When a robot bends and turns at the waist as far as it goes, its hip structure comes up against the chest's lower left corner. A bumper there should take the contact; three a year are needed. The chest's side wall is nylon, 6 mm thick. Measure on its outer face, from the corner where its low front edge ends and turns up at 45° towards the rear: two 2.3 mm pilot holes lie 6 above the edge, 6 and 20 forward. A cover begins 14 above the edge, so stay below it. The contact comes from below, about 12 mm outboard of the wall's face, and the waist drive can press with 37 N m at 113 mm from its axis.

The drive's 37 N m over 113 mm comes to about 330 N, upwards. A solid block of PA12 takes that near the outer edge of its lower face, which is 20 × 26 mm before rounding. Nylon is also kind to whatever it meets. Powder printing makes block and flange in one piece.

The block hangs 35 mm below the wall's edge, so it meets the hips before the wall does. It reaches to both sides of the wall and tapers downwards. Its inner and outer lower edges are rounded to 3 mm; the front and rear ones are left sharp.

An 8 mm flange rises on the wall's outer face and ends 2 mm below the cover. Two 2.9 thread-forming screws pass 3.5 mm of it, with their heads sunk, and reach through the 6 mm of wall. Each carries 165 N across, or 16 MPa on the flange's hole, which nylon stands. As the contact lies 12 mm out and the flange ends 6 above the screws, each is also pulled by about 330 N; its grip in the wall is to be tested.

The model, in build123d:

```python
"""Left waist block."""

import math
from functools import cache
from build123d import *

FORMING_GRIP = 3.5
DRIVE_L = 59
FORMING = {2.2: (1.7, 2.6, 4.2, 1.8), 2.9: (2.3, 3.4, 5.5, 2.4)}
PITCH_FACE_X = 160
FLOOR_Z = (1112, 1117)
BLOCK_OUTLINE, BLOCK_Y = [(96, 1063, 3), (116, 1063, 3), (120, 1095), (92, 1095)], (-36, -10)
AXES = {"x": Vector(1, 0, 0), "y": Vector(0, 1, 0), "z": Vector(0, 0, 1)}
ORIGIN = [(0, 0)]


def discs(d, spots=ORIGIN):
    return [Face(Wire.make_circle(d / 2, Plane((u, v, 0)))) for u, v in spots]


def corners(points):
    """For each corner (u, v) or (u, v, radius) of a closed outline: where its arc starts, its middle and its end."""
    out = []
    for before, point, after in zip([points[-1], *points], points, [*points[1:], points[0]]):
        at = Vector(*point[:2])
        a, b = ((Vector(*p[:2]) - at).normalized() for p in (before, after))
        radius, half = (point[2] if len(point) > 2 else 0), math.acos(max(-1, min(1, a.dot(b)))) / 2
        reach = radius / math.tan(half)
        out.append((at + a * reach, at + (a + b).normalized() * (radius / math.sin(half) - radius), at + b * reach) if radius else (at, None, at))
    return out


def outline(points):
    edges, bends = [], corners(points)
    for (start, middle, end), following in zip(bends, [*bends[1:], bends[0]]):
        if middle is not None:
            edges.append(Edge.make_three_point_arc(start, middle, end))
        if (following[0] - end).length > 1e-6:
            edges.append(Edge.make_line(end, following[0]))
    face = Face(Wire(edges))
    return [face if face.normal_at().Z > 0 else -face]


def rect(u0, u1, v0, v1, radius=0):
    return outline([(u0, v0, radius), (u1, v0, radius), (u1, v1, radius), (u0, v1, radius)])


def across(axis, at):
    return {"x": Plane.YZ.offset(at), "y": Plane.XZ.offset(-at), "z": Plane.XY.offset(at)}[axis]


def pad(axis, start, end, shapes, mode=Mode.ADD):
    """Sketch and extrude."""
    with BuildSketch(across(axis, start)) as sketch:
        add(shapes)
    extrude(sketch.sketch, amount=abs(end - start), dir=AXES[axis] * math.copysign(1, end - start), mode=mode)


def pocket(axis, start, end, shapes):
    pad(axis, start, end, shapes, Mode.SUBTRACT)


def holes(axis, start, end, d, spots=ORIGIN):
    pocket(axis, start, end, discs(d, spots))


SIDE_X = PITCH_FACE_X - DRIVE_L
BLOCK_SCREWS = [(y, 1104) for y in (BLOCK_Y[0] + 6, BLOCK_Y[1] - 6)]


@cache
def make_left_waist_block():
    """A bumper under the chest's lower corner. The corner that the brief measures from is at (101, -10, 1098); +x points outboard, -y forward and +z up."""
    with BuildPart() as part:
        pad("y", *BLOCK_Y, outline(BLOCK_OUTLINE))
        pad("x", SIDE_X, SIDE_X + 8, rect(*BLOCK_Y, 1090, FLOOR_Z[0] - 2, 2))
        holes("x", SIDE_X, SIDE_X + 8, FORMING[2.9][1], BLOCK_SCREWS)
        holes("x", SIDE_X + FORMING_GRIP, SIDE_X + 8, FORMING[2.9][2] + 0.9, BLOCK_SCREWS)
    return part.part


result = make_left_waist_block()
```
